At the heel of an ironing board, something must close the frame and carry the iron's rest. Take x = 0 at the rails' ends, pointing outward, and z = 0 at the deck's flat underside.

The two rails are 36 mm deep, with outer faces at y = ±92 and 10 mm lips along the bottom, turned inward. The rest comes on a 3 mm steel plate, 278 mm wide, which stands upright between z = −12 and −36. Its 4.2 mm holes are at y = 0 and ±108, z = −20, and at y = ±54, z = −29.

A 2 kg iron can hang its 20 N as far out as x = 185. The deck's curled rim begins 25 mm out from the rails. Annual need: 150,000.

The piece must join deck, rails and rest plate, all by flat faces. A Z section does that in one strip of 1.2 mm DC01, pierced and bent in a progressive die with one inside radius of 1 mm.

Its upper flange runs 14 mm outward under the deck, well short of the rim. Its lower lip runs 9 mm inward under the rails' lips. As the two point opposite ways, welding electrodes reach both. The upright web between them closes the rail ends and backs the rest plate over its full 278 mm. Square lower ends on the rails would run into the lower bend's 1 mm inside radius, by 0.4 mm across the corner, and hold the lip off. The rails' designer is therefore asked to cut the lowest 1 mm of each rail's end back by 1 mm. That clears the bend, and the lip's remaining 8 mm of flat can lie against the rails' lips.

The iron's moment is 20 N × 185 mm = 3.7 Nm. The plate bears on the web near its lower edge and pulls at the three upper rivets, 15 mm higher: 3,700 / 15 / 3 = 82 N each, which is little for a 4 mm rivet. The five 4.2 mm holes match the plate's. Powder coating follows once the top is welded.

The part in CadQuery (millimetres):

```python
"""Heel member. Z section from the deck to the rails' lips, which carries the iron rest"""

import cadquery as cq

FRAME_R = 1
RAIL_H = 36
HEEL_T, HEEL_L, HEEL_FLANGE, HEEL_LIP = 1.2, 278, 14, 9
LOOP_PITCH = 108
RIVET_HOLE = 4.2
RIVET_DROPS = (20, 29)
RIVETS = [(n * LOOP_PITCH / 2, -RIVET_DROPS[n % 2]) for n in range(-2, 3)]  # y and z, staggered like the rest plate's holes

outer_r = FRAME_R + HEEL_T
member = (
    cq.Workplane("XZ")
    .moveTo(-HEEL_LIP, -RAIL_H - HEEL_T)
    .lineTo(-FRAME_R, -RAIL_H - HEEL_T)
    .tangentArcPoint((outer_r, outer_r))
    .lineTo(HEEL_T, -outer_r)
    .tangentArcPoint((FRAME_R, FRAME_R))
    .lineTo(HEEL_FLANGE, -HEEL_T)
    .lineTo(HEEL_FLANGE, 0)
    .lineTo(outer_r, 0)
    .tangentArcPoint((-outer_r, -outer_r))
    .lineTo(0, -RAIL_H + FRAME_R)
    .tangentArcPoint((-FRAME_R, -FRAME_R))
    .lineTo(-HEEL_LIP, -RAIL_H)
    .close()
    .extrude(HEEL_L / 2, both=True)
)
rivet_holes = cq.Workplane("YZ").pushPoints(RIVETS).circle(RIVET_HOLE / 2).extrude(HEEL_T)

result = member.cut(rivet_holes)
```
